- Carries the rim of a pump diaphragm above the pump's body, and lets the diaphragm's web roll without chafing.
- Datum: the body's flat deck. The plate that clamps the diaphragm lies 21 above it, a hexagon 104 across flats.
- Six M5 screws pass through near the corners, on a 101 circle, and press with 1 kN each.
- The diaphragm's rim is 93 across and 1.8 thick, 1.2 of it rubber to be squeezed 15 to 25%. A bead at its edge, 1.4 wide, makes it 3 deep.
- The web is free inside 87 mm and moves ±3.5 mm. A 60 mm disc under it comes down to 5 above the deck.
- For service, the loose diaphragm is turned by its rim at the top of the stroke.
- Handle guides leave a hexagon 105.2 across flats.
- 6,000 a year, beside wet and corrosive vapour.

Two faces 21 mm apart, a round opening and six screw places suit a die casting in A380, with the diaphragm's seat machined and the rest powder coated.

It is hollow from below: a 6 mm top on walls of about 3.5 mm keeps the casting even and light. Round bosses in the corners take the screws' force straight down to the deck. The outside has 1° of draft, so the foot measures 104.7 mm across flats and still clears the guides.

The rim's recess is 1.6 mm deep, which squeezes the 1.2 mm of rubber by 0.2, or 17%. A groove 2 mm wide and 2.6 deep holds the bead against the inward pull.

Inside 87 mm the edge rounds off at R4 into a 79 mm opening, so the web rolls down on a curve instead of bending over a corner.

The rim lies flush with the top. Unclamped and raised 3.5 mm, its 3 mm bead clears the seat by 0.5, and fingers can turn it.

The model, in CadQuery:

```python
"""Head seat. The diaphragm's rim lies flush with its top, and stands clear for the fingers at the top of the stroke."""

from math import cos, radians, sin, tan
import cadquery as cq

head_af = 104
head_r = 6
bolt_r = 50.5
bolt_hole = 5.5
seat_h = 21
seat_deck, roll_r = 6, 4  # the web rolls on the seat's rounded edge
chamber_r = 43.5
rim_seat_r = 46.7
rim_seat = 1.6
bead_w = 2
bead_seat = 2.6
bolts = [(bolt_r * sin(radians(a)), bolt_r * cos(radians(a))) for a in range(0, 360, 60)]


def hexagon(af, r=0, sides=6):
    s = cq.Sketch().regularPolygon(af / 2 / cos(radians(180 / sides)), sides)
    if r:
        s = s.reset().vertices().fillet(r).reset()
    return s


def seat_room():
    room = (
        hexagon(head_af - 6)
        .parray(bolt_r + 1, 90, 360, 6)
        .circle(5.5, mode="s")
        .reset()
        .vertices()
        .fillet(2.5)
        .reset()
    )
    return (
        cq.Workplane("XY")
        .placeSketch(room)
        .extrude(seat_h - seat_deck, taper=2.5)
        .faces(">Z")
        .edges()
        .fillet(1.5)
    )


mouth, ledge, groove = chamber_r - roll_r, seat_h - rim_seat, seat_h - bead_seat
flare = seat_h * tan(radians(1))  # the head's draft, widest at the bottom

opening = (
    cq.Workplane("XZ")
    .moveTo(0, 0)
    .lineTo(mouth, 0)
    .lineTo(mouth, ledge - roll_r)
    .tangentArcPoint((mouth + roll_r, ledge), relative=False)
    .lineTo(rim_seat_r - bead_w, ledge)
    .lineTo(rim_seat_r - bead_w, groove)
    .lineTo(rim_seat_r, groove)
    .lineTo(rim_seat_r, seat_h)
    .lineTo(0, seat_h)
    .close()
    .revolve(360, (0, 0, 0), (0, 1, 0))
)

result = (
    cq.Workplane("XY")
    .placeSketch(hexagon(head_af + 2 * flare, head_r + flare))
    .extrude(seat_h, taper=1)
    .cut(seat_room())
    .cut(opening)
    .pushPoints(bolts)
    .circle(bolt_hole / 2)
    .cutBlind(seat_h)
)
```
